- Swings a breaker's moving contact 19° shut, turns up to 6.5° further to press it, and shows when it is open.
- Datum: pivot axis, contacts just touching; x forward, y up, z across from the pole's middle (mm).
- Pivot pin 2; case pads at z ±5.1.
- Pawl pin 2 x 8, grooved over half its length, at (10.3, 3), up to 30 N; its pawl fills z -4.9 to -2.2. The pawl's front, 2 from the pin's axis and sloping 22° back toward its foot, comes to rest on the carrier.
- Moving contact, 1.5 thick about z 0, hangs by a 1.8 hole at (5.6, 4.5); while open, its lower edge at y -2.3 rests on the carrier.
- Contact spring, 3.6 wide, pushes up at (-7.7, 6.3) with 7 N. A bimetal finger passes from z 2.4 outward.
- Opening spring, 4 wide, acts at (4.2, -8.1), z 2.4, up to 17 N, and tilts. Its seat meets a case stop at x -0.4 when open.
- Latch spring, 2.2 wide, seats at (-4, 6.3), z -3.5.
- A coupling finger is pushed forward from x -2, y 6.6.
- Open, 19° clockwise, a green flag shows behind a window 15.6 before the pivot, from y -5.7 to -3.5 and from z -1.9 to a case wall at z -7.
- Insulating, flame-retardant; 400,000 a year.

One moulding joins all these seats and insulates them. PBT-GF30 of a V-0 grade is stiff and flame-retardant, which the plain grade is not, and green pigment makes the flag part of it.

The body is a 3 mm plate at z 0.9 to 3.9, which leaves the middle to the contact and the far side to pawl and latch. Pegs and bosses rise from it: a 1.7 mm peg for the contact, and a 4.4 mm boss that surrounds the pawl pin over 5.2 mm and grips its 4 mm of grooves. The pawl's 30 N acts 4.5 mm from the boss's root: 134 N mm over 8 mm³ is 17 MPa.

The opening spring tilts as the carrier turns, so it rocks on a nose of 1.7 mm radius round a small pip. The contact spring's lug is 3.6 mm wide, which lets the bimetal finger pass with 0.6 mm to spare.

The flag is a curved wall 1.1 mm thick at 15.2 mm radius, which clears the front wall by 0.4 mm. A web at x -2 pushes the coupling finger.

The model, in CadQuery:

```python
"""Carrier."""

import math

import cadquery as cq

FLOOR = 7
SEAT = 5.1
DRAFT = 0.5
PIVOT_D = 2
BORE = 2.1
OPEN = 19
CARRIER_Z = (0.9, 3.9)
LATCH_Z = (-4.9, -2.2)
PAWL_PIN = (10.3, 3)
PAWL_PIN_L = 8
CATCH_ANGLE = -25
PAWL_HUB = 2
TAKE_UP = -3
WEB_X = -2
LATCH_SEAT = (-3.95, 0.8)
FLAG_R = 15.2
FLAG_T = 1.1
OFF_FLAG = (-6, 9)
PRESS_X, PRESS_Y, PRESS_W, RETURN_SEAT, RETURN_R = -7.7, (-0.2, 6.3), 3.6, (1.3, -9), 1.7
CONTACT_PEG, CONTACT_BORE, CONTACT_EDGE = (5.6, 4.5), 1.8, -2.3
COUPLER_FACE = 8.2


def turned(point, angle):
    x, y = point
    c, s = math.cos(math.radians(angle)), math.sin(math.radians(angle))
    return (x * c - y * s, x * s + y * c)


def level(z):
    """A workplane parallel to XY at height z."""
    return cq.Workplane("XY", origin=(0, 0, z))


def seat(z):
    """A workplane at height z, centred on the opening spring's seat."""
    return level(z).transformed(rotate=(0, 0, OPEN)).center(*RETURN_SEAT)


def disc(centre, d, z0, z1, taper=0):
    """A round pin from z0 to z1; a taper narrows it toward z1."""
    return level(z0).moveTo(*centre).circle(d / 2).extrude(z1 - z0, taper=taper)


(low, high), seat_x, top = CARRIER_Z, LATCH_SEAT[0], PRESS_Y[1]
thickness = high - low
saddle = [(seat_x - 1.9, top - 0.6), (seat_x - 1.15, top - 0.6), (seat_x - 1.15, top), (seat_x + 1.15, top), (seat_x + 1.15, top - 0.6),
          (WEB_X, top - 0.6), (WEB_X, COUPLER_FACE), (seat_x - 1.9, COUPLER_FACE)]
lug = [(PRESS_X - 1.6, top), (seat_x - 1.9, top), (seat_x - 1.9, COUPLER_FACE), (PRESS_X - 1.6, top + 1)]
contact_stop = (-4.6, CONTACT_EDGE - 1)
stop_x, stop_y = turned((PAWL_HUB + 1, -3.5), CATCH_ANGLE - TAKE_UP)
pawl_stop = (PAWL_PIN[0] + stop_x, PAWL_PIN[1] + stop_y)

# A slice about the pivot, out to the flag behind the window.
sector = (
    level(low)
    .moveTo(0, 0)
    .lineTo(*turned((FLAG_R, 0), OFF_FLAG[0]))
    .threePointArc(turned((FLAG_R, 0), sum(OFF_FLAG) / 2), turned((FLAG_R, 0), OFF_FLAG[1]))
    .close()
    .extrude(thickness)
)
web = [(-4.6, -4.3), (3, -4.3), pawl_stop, PAWL_PIN, CONTACT_PEG, (2, 3.4), (-4.6, 3.4)]
arm = [(seat_x - 1.9, contact_stop[1]), (WEB_X, contact_stop[1]), (WEB_X, top), (seat_x - 1.9, top)]
plate = (
    level(low).polyline(web).close().extrude(thickness)
    .union(sector)
    .union(level(low).polyline(arm).close().extrude(thickness))
    .union(level(low).polyline(saddle).close().extrude(thickness))
    .union(seat(low).moveTo(0, 4).rect(2 * RETURN_R, 8).extrude(thickness))
    .union(disc(contact_stop, 2.4, low, high))
    .union(disc(pawl_stop, 2.4, low, high))
    .union(disc(CONTACT_PEG, 3.4, low, high))
)

flag_end = -FLOOR + 0.4
slope = (low - flag_end) * math.tan(math.radians(DRAFT))
flag = (
    cq.Workplane("XZ")
    .polyline([(-FLAG_R, low), (-FLAG_R + FLAG_T, low), (-FLAG_R + FLAG_T - slope, flag_end), (-FLAG_R + slope, flag_end)])
    .close()
    .revolve(360, (0, 0, 0), (0, 1, 0))
    .intersect(
        level(low)
        .polyline([(0, 0), *[turned((20, 0), angle) for angle in OFF_FLAG]])
        .close()
        .extrude(flag_end - low, taper=DRAFT)
    )
)

result = (
    plate
    .union(disc((0, 0), 3.8, -low, SEAT - 0.1))
    .union(disc(PAWL_PIN, 4.4, high, LATCH_Z[1] + 0.1))
    # the opening spring rocks on this, round a pip
    .union(seat(low - 0.6).circle(RETURN_R).extrude(thickness + 1.2))
    .union(seat(low + 0.9).moveTo(*turned((RETURN_R + 0.25, 0), -15)).circle(0.7).extrude(thickness - 1.8))
    # bears the contact spring, and passes the bimetal's finger
    .union(level(-PRESS_W / 2).polyline(lug).close().extrude(PRESS_W))
    # seats the latch spring and drives the coupler
    .union(level(low).polyline(saddle).close().extrude(LATCH_Z[0] - low))
    # fills the window while the contacts are open
    .union(flag)
    .union(disc(pawl_stop, 2, low, LATCH_Z[0], DRAFT))
    .union(disc(contact_stop, 2, low, -low))
    .union(disc(CONTACT_PEG, CONTACT_BORE - 0.1, low, LATCH_Z[1] + 0.3))
    .cut(disc((0, 0), BORE, -FLOOR, FLOOR))
    .cut(disc(PAWL_PIN, PIVOT_D, LATCH_Z[0], LATCH_Z[0] + PAWL_PIN_L))
)
```
